An exhaust silencer has a flat-oval shell, 916 × 316 mm inside with half-round ends, and this part closes the end where the gas leaves. A tail pipe of 200 mm outside diameter passes through it, its centre 300 mm to one side of the shell's middle and 40 mm above it, and must be gas-tight there. The gas is at about 480 °C and at most 7 kPa, and the outside is exposed to damp air when the engine stands. We need 400 a year.

Pressure on a flat plate is the load here, and heat weakens the steel. Across the 316 mm height, 7 kPa bends a 3 mm plate to 58 MPa, which hot mild steel still bears. A 2 mm plate would see 131 MPa, too much at 480 °C.

So it is a flat 3 mm plate of S235, laser-cut to the shell's inside and welded in. Its outside gets heat-resistant paint afterwards. A dished end would be stiffer, but would need a tool.

The pipe's hole is 200.2 mm, a gap of 0.1 mm all round that a weld closes easily. Where it comes nearest the plate's upper edge, 18 mm of metal remain, enough to keep the pipe's weld apart from the shell's.

The model, in FreeCAD:

```python
"""Silencer front end."""

import FreeCAD as App
import Part
from FreeCAD import Vector

X = Vector(1, 0, 0)
SHEET = 2
WELD_GAP = 0.1  # round a tube that is welded into its hole
SILENCER_W = 920
SILENCER_H = 320
SILENCER_PLATE_T = 3
TAIL_PIPE_D = 200
TAIL_AT = (300, 40)


def silencer_section(span, wall=0):
    radius = SILENCER_H / 2 - wall
    side = SILENCER_W / 2 - wall - radius
    x = span[0]
    a = Vector(x, -side, -radius)
    b = Vector(x, side, -radius)
    c = Vector(x, side, radius)
    d = Vector(x, -side, radius)
    section = Part.Wire([
        Part.LineSegment(a, b).toShape(),
        Part.Arc(b, Vector(x, side + radius, 0), c).toShape(),
        Part.LineSegment(c, d).toShape(),
        Part.Arc(d, Vector(x, -side - radius, 0), a).toShape(),
    ])
    return Part.Face(section).extrude(X * (span[1] - span[0]))


def silencer_plate(*holes):
    span = (-SILENCER_PLATE_T / 2, SILENCER_PLATE_T / 2)
    plate = silencer_section(span, SHEET)
    for diameter, (y, z) in holes:
        hole = Part.makeCylinder(diameter / 2 + WELD_GAP, SILENCER_PLATE_T, Vector(span[0], y, z), X)
        plate = plate.cut(hole)
    return plate


result = silencer_plate((TAIL_PIPE_D, TAIL_AT))
Part.show(result)
```
